Each arm of a small folding drone has a lower half that closes the wiring, backs up the motor and stands on the floor as a leg. From the hinge axis and the floor, it meets the upper half at z 18.6, where there is a 1.8 mm hole at (6.8, -1.1) and, outside the motor, a 3.4 mm wide barb with its top at z 19.9 and its tip 4.9 mm from the motor's axis; the 6 mm motor stands at x 17.5 with its lower end at z 11.6, and two 0.5 mm leads go from there to the hinge. The hinge gives an 8.4 mm journal up to z 17.3, a face at z 14.9 and, 20° clockwise of the arm, a 1 mm high stop 5.5 to 6.3 mm out; a 1 m fall brings 45 N on the foot, and 800,000 are made a year.

One ABS moulding does all of this and needs no screw.

The foot is a peg about 2 mm thick and 4.2 mm long. Just above its rounded end 45 N gives 45 / (π × 0.97²) = 15 MPa. Above it the cup widens to 9 mm at the seam. Three ribs end 0.15 mm under the motor and back it up, and a raised channel on the hinge side takes the leads up into the beam.

At the hinge, a ring runs on the journal. A keel under the beam, 20° to each side, meets the stop when the arm is open.

The cup goes straight on. A 1.82 mm peg presses into the hole and keeps the ring halves in line, while a 0.9 mm thick loop snaps 0.3 mm over the barb. I notch the wall behind the loop's legs so that they bend from z 12 up. The edge that passes the barb last is at z 20, so they are 8 mm long. They sit at the sides of the curved loop, which makes them about 1.6 mm deep the way they bend, and snapping on takes them to an estimated 1.5 × 2200 × 1.6 × 0.3 / 8² = 25 MPa, under the 42 at yield. Legs that bend from z 16 up would be only 4 mm long and reach 99 MPa, so they could stay bent or crack.

CAD program (FreeCAD, mm):

```python
"""Pod cup."""

import math
import FreeCAD as App
import Part
from FreeCAD import Vector

WALL = 0.9
PLATE = 1  # the arm's walls
DRAFT = 1
FINE_DRAFT = 0.7  # ribs, bores, and the outside of the cup and its channel
PLAY = 0.1  # a side, on running and locating faces
LEAD_IN = 0.3
ARM_L = 17.5  # from a hinge to its rotor
LUG_R, LUG_Z, LUG_T, LUG_STEP = 6.5, 12.9, 2, 0.2
RING_R = 5.3
RING_BORE_R = 4.3
KEEL_ANGLE = 20
LUG_TOP = LUG_Z + LUG_T
RING_Z = LUG_TOP + PLAY
ARM_SEAM = 18.6
BEAM_HALF, BEAM_Z = 3.5, 16.1
POD_R = 4.5
POD_TOP = 27.7
LIP_T = 1.1
CONE_Z, CUP_Z, CUP_END_R = 7.9, 4.2, 3
PEG_R = 1
CHANNEL_W, CHANNEL_R = 3.3, 5.6
LOOP_ARC, LOOP_TOP, LOOP_T = 80, 21, 0.9
LOOP_Z = 10.6
LOOP_GAP_W, LOOP_GAP_TOP = 4, 20
LEG_ROOT, LEG_NOTCH_W = 12, 1.1  # the cup's wall is notched behind the loop's legs, which bend from here up: 8 long, to stay under yield at the snap
DOWEL_AT, DOWEL_R, DOWEL_H, DOWEL_GRIP = (6.8, -1.1), 0.9, 1.8, 0.02  # a peg of the cup, tight in the arm by the grip on its diameter
SEAT_R, SEAT_GAP = 2.2, 0.15  # inner edge of the ribs under the motor, and their play
MOTOR_D = 6
MOTOR_L = 15
MOTOR_Z = POD_TOP - LIP_T
ORIGIN, Z_AXIS = Vector(0, 0, 0), Vector(0, 0, 1)


def slope(height, draft=DRAFT):
    return abs(height) * math.tan(math.radians(draft))


def polar(r, angle):
    return r * math.cos(math.radians(angle)), r * math.sin(math.radians(angle))


def polygon(points):
    """A closed wire through the points."""
    return Part.makePolygon(points + points[:1])


def rounded_face(corners):
    """A flat face from its corners, each a point and the radius that rounds it, 0 for a sharp one."""
    starts, ends, arcs = [], [], []
    for i, (p, r) in enumerate(corners):
        if not r:
            starts.append(p)
            ends.append(p)
            arcs.append(None)
            continue
        a = (corners[i - 1][0] - p).normalize()
        b = (corners[(i + 1) % len(corners)][0] - p).normalize()
        half = a.getAngle(b) / 2
        start = p + a * (r / math.tan(half))
        end = p + b * (r / math.tan(half))
        middle = p + (a + b).normalize() * (r / math.sin(half) - r)
        starts.append(start)
        ends.append(end)
        arcs.append(Part.Arc(start, middle, end).toShape())
    edges = []
    for i, arc in enumerate(arcs):
        edges.append(Part.LineSegment(ends[i - 1], starts[i]).toShape())
        if arc:
            edges.append(arc)
    return Part.Face(Part.Wire(edges))


def turned(points, angle=360):
    """A solid of revolution about Z from (radius, z) points."""
    face = Part.Face(polygon([Vector(r, 0, z) for r, z in points]))
    return face.revolve(ORIGIN, Z_AXIS, angle)


def post(r, z0, z1, draft=DRAFT):
    """A round post or hole about Z: radius r at z0, narrowing by the draft toward z1."""
    (low, r_low), (high, r_high) = sorted([(z0, r), (z1, r - slope(z1 - z0, draft))])
    if draft:
        return Part.makeCone(r_low, r_high, high - low, Vector(0, 0, low))
    return Part.makeCylinder(r, high - low, Vector(0, 0, low))


def block(length, width, z0, z1, x=0.0, y=0.0, draft=DRAFT):
    """A rib or pocket centred on x, y: length x width at z0, narrowing by the draft toward z1."""
    wires = []
    for z, less in ((z0, 0), (z1, slope(z1 - z0, draft))):
        dx, dy = length / 2 - less, width / 2 - less
        wires.append(polygon([Vector(x - dx, y - dy, z), Vector(x + dx, y - dy, z),
                              Vector(x + dx, y + dy, z), Vector(x - dx, y + dy, z)]))
    return Part.makeLoft(wires, True, True)


def lead_in(r, z, way, size=LEAD_IN):
    """A countersink at the mouth of a bore of radius r; way is +1 where the bore runs up from z."""
    return post(r + size, z, z + way * (size + 0.05), 45)


def rim_sector(inner, start, end, z0, z1):
    """A piece of the ring between the radius inner and the lug's rim."""
    outer = LUG_R - LUG_STEP
    sector = turned([(inner, z0), (outer, z0), (outer, z1), (inner, z1)], end - start)
    return sector.rotated(ORIGIN, Z_AXIS, start)


def beam_section(less=0.0):
    """Half of the beam's section, below the arm's seam; with less, the wire duct inside it."""
    half = BEAM_HALF - less
    r = 1.8 - less
    return rounded_face([
        (Vector(0, half, ARM_SEAM), 0),
        (Vector(0, half - 0.1, BEAM_Z + less), r),
        (Vector(0, -half + 0.1, BEAM_Z + less), r),
        (Vector(0, -half, ARM_SEAM), 0),
    ])


def dowel_block(z0):
    """The block in the beam's root that carries the peg or its hole, from z0 to the seam; the leads pass beside it."""
    x, y = DOWEL_AT
    root = block(6, 6, z0, ARM_SEAM, x + DOWEL_R + WALL - 3, y + DOWEL_R + WALL - 3)
    corner = [e for e in root.Edges
              if e.CenterOfMass.x > x and e.CenterOfMass.y > y and abs(e.CenterOfMass.z - (z0 + ARM_SEAM) / 2) < 0.1]
    return root.makeFillet(DOWEL_R + 0.5, corner)


def loop_window():
    """The opening in the latch loop, about the motor's axis."""
    return block(POD_R, LOOP_GAP_W + 0.24, LOOP_Z - 1, LOOP_GAP_TOP, POD_R)


def leg_notches():
    """The two gaps in the cup's wall behind the loop's legs, about the motor's axis."""
    y = (LOOP_GAP_W + LEG_NOTCH_W - 0.2) / 2
    return [block(3, LEG_NOTCH_W, ARM_SEAM, LEG_ROOT, POD_R - 1, side * y) for side in (-1, 1)]


def latch_loop():
    """The loop on the cup's outer side, about the motor's axis."""
    inner = POD_R + PLAY
    loop = turned([(POD_R - 0.4, LOOP_Z), (inner + LOOP_T - 0.04, LEG_ROOT), (inner + LOOP_T + 0.04, ARM_SEAM), (inner + LOOP_T, LOOP_TOP),
                   (inner + 0.2, LOOP_TOP), (inner, LOOP_TOP - 0.3), (inner, ARM_SEAM), (inner - 0.08, LEG_ROOT), (POD_R - 0.4, LEG_ROOT)])
    wires = []
    for z in (LOOP_Z - 1, ARM_SEAM, LOOP_TOP):  # its ends, with draft from the seam
        shift = 2 * slope(z - ARM_SEAM)
        corners = [(0, 0), polar(2 * POD_R, -LOOP_ARC / 2), polar(2 * POD_R, LOOP_ARC / 2)]
        wires.append(polygon([Vector(x + shift, y, z) for x, y in corners]))
    return loop.common(Part.makeLoft(wires, True, True)).cut(loop_window())


waist = POD_R - slope(ARM_SEAM - CONE_Z, FINE_DRAFT)
seat = MOTOR_Z - MOTOR_L - SEAT_GAP
to_pod = Vector(ARM_L, 0, 0)

# the pod, about the motor's axis
outline = rounded_face([
    (Vector(0, 0, 0), 0),
    (Vector(PEG_R - 0.05, 0, 0), 0.8),
    (Vector(PEG_R + 0.05, 0, CUP_Z), 0.4),
    (Vector(CUP_END_R, 0, CUP_Z), 0.8),
    (Vector(waist, 0, CONE_Z), 0),
    (Vector(POD_R, 0, ARM_SEAM), 0),
    (Vector(0, 0, ARM_SEAM), 0),
])
pod = outline.revolve(ORIGIN, Z_AXIS, 360)
for notch in leg_notches():
    pod = pod.cut(notch)
pod = pod.fuse(latch_loop())
channel = block(3, CHANNEL_W, ARM_SEAM, CONE_Z, -CHANNEL_R + 1.5, draft=FINE_DRAFT)
channel = channel.makeFillet(0.4, [e for e in channel.Edges
                                   if e.CenterOfMass.x < -CHANNEL_R + 0.2 and e.CenterOfMass.z < ARM_SEAM - 0.1])
pod = pod.fuse(channel).removeSplitter()

cup = post(RING_R, ARM_SEAM, RING_Z)
cup = cup.fuse(beam_section().extrude(Vector(ARM_L, 0, 0)))
cup = cup.fuse(rim_sector(RING_R - PLATE / 2, -KEEL_ANGLE, KEEL_ANGLE, RING_Z, BEAM_Z + PLATE / 2))
cup = cup.fuse(pod.translated(to_pod)).removeSplitter()

# wire duct
duct = beam_section(PLATE).extrude(Vector(ARM_L - POD_R, 0, 0))
duct = duct.cut(post(RING_R - 0.05, BEAM_Z, ARM_SEAM))
duct = duct.cut(dowel_block(BEAM_Z))
cup = cup.cut(duct)

cup = cup.cut(post(RING_BORE_R + 0.07, ARM_SEAM, RING_Z, FINE_DRAFT))
cup = cup.cut(lead_in(RING_BORE_R, RING_Z, 1))

# the room for the motor, with three ribs that steady it and back it up
room = turned([(0, CUP_Z + PLATE), (CUP_END_R - 0.65, CUP_Z + PLATE), (waist - WALL, CONE_Z + 0.2), (POD_R - WALL, ARM_SEAM), (0, ARM_SEAM)])
room = room.fuse(block(2.2, CHANNEL_W - 2 * WALL, ARM_SEAM, CONE_Z + WALL, -CHANNEL_R + WALL + 1.1, draft=FINE_DRAFT)).removeSplitter()
for angle in (-90, 0, 90):
    rib = block(1.8, WALL + 0.2, CUP_Z, seat + 4, MOTOR_D / 2 + 0.9, draft=FINE_DRAFT)
    room = room.cut(rib.rotated(ORIGIN, Z_AXIS, angle))
    rib = block(2, WALL + 0.2, CUP_Z, seat, SEAT_R + 1, draft=FINE_DRAFT)
    room = room.cut(rib.rotated(ORIGIN, Z_AXIS, angle))
cup = cup.cut(room.translated(to_pod))

# the peg that holds the two rings in line
peg_r, peg_top = DOWEL_R + DOWEL_GRIP / 2, ARM_SEAM + DOWEL_H
peg = post(peg_r, ARM_SEAM, peg_top - LEAD_IN, draft=0)
peg = peg.fuse(post(peg_r, peg_top - LEAD_IN, peg_top, draft=45))
cup = cup.fuse(peg.translated(Vector(*DOWEL_AT, 0)))

result = cup.removeSplitter()
Part.show(result)
```
